- Datum: the drive's mid-plane, z = 0, up positive.
- The shaft stands in a clamped ball and carries the upper arm support. A geared case turns about it.
- Ball: centre at z = −71, bore 12 mm down to −78, top of ball at −52, cross pin 4 mm.
- Bearings: two of 15 × 28 × 7 mm, from 7.5 to 14.5 mm above and below the datum.
- Case: ends 16 mm above and below the datum. At each end a rubber wiper runs on the shaft's 15 mm seat, from 14.8 to 15.8 mm.
- Worm wheel, bore 17 H7, z = −5 to 5, and a 2 mm stop disc under it: both on two opposite 5 × 5 × 12 mm keys, at 0 and 180°. A 0.5 mm shim lies between the disc and the lower bearing.
- Angle sensor: 20 mm D-shaped bore, flat 8.6 mm from the axis at 0°, z = 5.1 to 7.4.
- Support link: 15 mm socket from z = 17 to 25.5. Three 3 mm pins sit on its 15 mm circle at 0, 90 and 180°, with an M5 screw on the axis. It must also fit 135° round.
- Load: 20 N·m of torque; 54 N·m of bending at the ball, shifting direction about 600 times a day.
- Wiped with disinfectant. 100 a year.

Bending at the ball decides the material. A 12 mm stem has a section modulus of 170 mm³, so 54 N·m gives 318 MPa, and its direction keeps shifting. I choose stainless 420, which hardens and stands wiping. The stem is induction hardened and ground, and runs into the lower bearing seat with a 3 mm radius.

The shaft is turned in one piece. From below come the stem, a 15 mm seat, the 17 mm wheel seat, a 20 mm collar and the upper 15 mm seat. The wheel rests against the collar, and the upper bearing sits on its other side. A flat milled on the collar drives the sensor, so no extra part is needed.

The top has six half-round flutes: three for the pins, and three more 135° round for the second position. At 20 N·m each pin bears about 0.9 kN, or 74 MPa over its 8 mm length.

The seats and the stem are ground in line. Fatigue life remains to be tested.

The part in CadQuery (millimetres):

```python
"""Elbow shaft. Stands in the ball, and carries the link on its fluted end. The arm's weight bends the stem to and fro, so it is blended, hardened and ground."""

import math
import cadquery as cq

PITCH = {2.5: 0.45, 3: 0.5, 4: 0.7, 5: 0.8, 6: 1, 8: 1.25, 10: 1.5}
TAP_DRILL = {2.5: 2.05, 3: 2.5, 4: 3.3, 5: 4.2, 6: 5, 8: 6.8, 10: 8.5}
DRILL_POINT = 140
LEAD_IN = 0.4
BALL_D = 40
BALL_Z = 657
BALL_SOCKET = 26
STEM_D = 12
STEM_BLEND = 3  # from the stem into the shaft's lower seat
BALL_TOP = math.sqrt(BALL_D**2 - STEM_D**2) / 2
WHEEL_B = 10
SHAFT_D, WHEEL_BORE, COLLAR_D, COLLAR_FLAT = 15, 17, 20, 8.6
SENSOR_FLATS = (0, 90)  # degrees; this shaft's flat takes the first
JOURNAL = SHAFT_D + 0.01
WHEEL_SEAT = WHEEL_BORE + 0.03
KEY_W = 5
KEY_LONG = 12
KEY_SUNK = 3
KEY_Z = -1
KEY_ANGLES = (0, 180)
KEYWAY_R = 2.1
STOP_T = 2
SHIM_T = 0.5
BEARING_Z = WHEEL_B / 2 + STOP_T + SHIM_T
WHEEL_SEAT_Z = SHIM_T + 0.2 - BEARING_Z
HALF_T = 16
ELBOW_Z = 728
ELBOW_RANGE = (-5, 140)
LINK_Z = 745
LINK_SOCKET = 8.5
SHAFT_THREAD = 10
LINK_PINS = (0, 90, 180)
FLUTE_W = 3.04
CHANGE_OVER = sum(ELBOW_RANGE)  # for a left arm the link is set so far round, in a second set of flutes
FLUTES = sorted(angle + side for angle in LINK_PINS for side in (0, CHANGE_OVER))
SHAFT_TOP = LINK_Z - ELBOW_Z + LINK_SOCKET
STEM_Z = -HALF_T - 1.5
STEM_END = BALL_Z + BALL_TOP - BALL_SOCKET - ELBOW_Z
PIN_D = 4


def tan(degrees):
    return math.tan(math.radians(degrees))


def slot(x0, x1, wide, deep):
    """A slot with round ends along X."""
    return cq.Workplane("XY").center((x0 + x1) / 2, 0).slot2D(abs(x1 - x0), wide).extrude(deep)


def turned(points):
    """A solid of revolution about Z through (radius, z) points."""
    return cq.Workplane("XZ").polyline(points).close().revolve(360, (0, 0), (0, 1))


def drill_depth(d, depth):
    return depth + 2 * PITCH[d]


def tapped(d, depth):
    """A blind thread down from z = 0, with the rest of its core hole."""
    core, floor = TAP_DRILL[d] / 2, drill_depth(d, depth)
    return turned([(0, 0), (d / 2, 0), (d / 2, -depth), (core, -depth), (core, -floor), (0, -floor - core / tan(DRILL_POINT / 2))])


def about_z(body, angle):
    return body.rotate((0, 0, 0), (0, 0, 1), angle)


def shaft_outline(low, high):
    """Two bearing seats, the wheel's seat, and the collar that the wheel rests on."""
    r, wheel, collar = JOURNAL / 2, WHEEL_SEAT / 2, COLLAR_D / 2
    return [(r - LEAD_IN, low), (r, low + LEAD_IN), (r, WHEEL_SEAT_Z), (wheel - LEAD_IN, WHEEL_SEAT_Z), (wheel, WHEEL_SEAT_Z + LEAD_IN), (wheel, WHEEL_B / 2), (collar, WHEEL_B / 2),
            (collar, BEARING_Z - LEAD_IN), (collar - LEAD_IN, BEARING_Z), (r, BEARING_Z), (r, high - LEAD_IN), (r - LEAD_IN, high)]


def keyed_shaft(outline, flat):
    """With two keyways for the wheel, and a flat on the collar that clocks and drives the angle sensor."""
    shaft = turned(outline)
    keyway = (
        cq.Workplane("XY")
        .box(COLLAR_D, KEY_W, KEY_LONG + 2 * KEYWAY_R, centered=(False, True, True))
        .edges("|X").fillet(KEYWAY_R)
        .translate((WHEEL_BORE / 2 - KEY_SUNK, 0, KEY_Z))
    )
    for angle in KEY_ANGLES:
        shaft = shaft.cut(about_z(keyway, angle))
    beyond = (
        cq.Workplane("XY")
        .box(COLLAR_D, COLLAR_D, 2 * COLLAR_D, centered=(False, True, True))
        .translate((COLLAR_FLAT, 0, 0))
    )
    return shaft.cut(about_z(beyond, flat))


STEM_R = (STEM_D + 0.01) / 2  # m6
STEM_PIN = BALL_Z - ELBOW_Z
STEM_ROOT = STEM_Z + LEAD_IN - (JOURNAL / 2 - STEM_R)  # where the seat's lead-in runs into the stem

shaft = keyed_shaft([(0, STEM_END), (STEM_R - LEAD_IN, STEM_END), (STEM_R, STEM_END + LEAD_IN), (STEM_R, STEM_ROOT), *shaft_outline(STEM_Z, SHAFT_TOP)[1:], (0, SHAFT_TOP)], SENSOR_FLATS[0])
shaft = shaft.edges(cq.selectors.NearestToPointSelector((0, 0, STEM_ROOT))).fillet(STEM_BLEND)

pin_hole = cq.Workplane("XZ", origin=(0, 0, STEM_PIN)).circle(PIN_D / 2).extrude(STEM_D, both=True)
shaft = shaft.cut(pin_hole)

flute = slot((SHAFT_D - FLUTE_W) / 2, SHAFT_D, FLUTE_W, LINK_SOCKET).translate((0, 0, SHAFT_TOP - LINK_SOCKET))
for angle in FLUTES:
    shaft = shaft.cut(about_z(flute, angle))

result = shaft.cut(tapped(5, SHAFT_THREAD).translate((0, 0, SHAFT_TOP)))
```
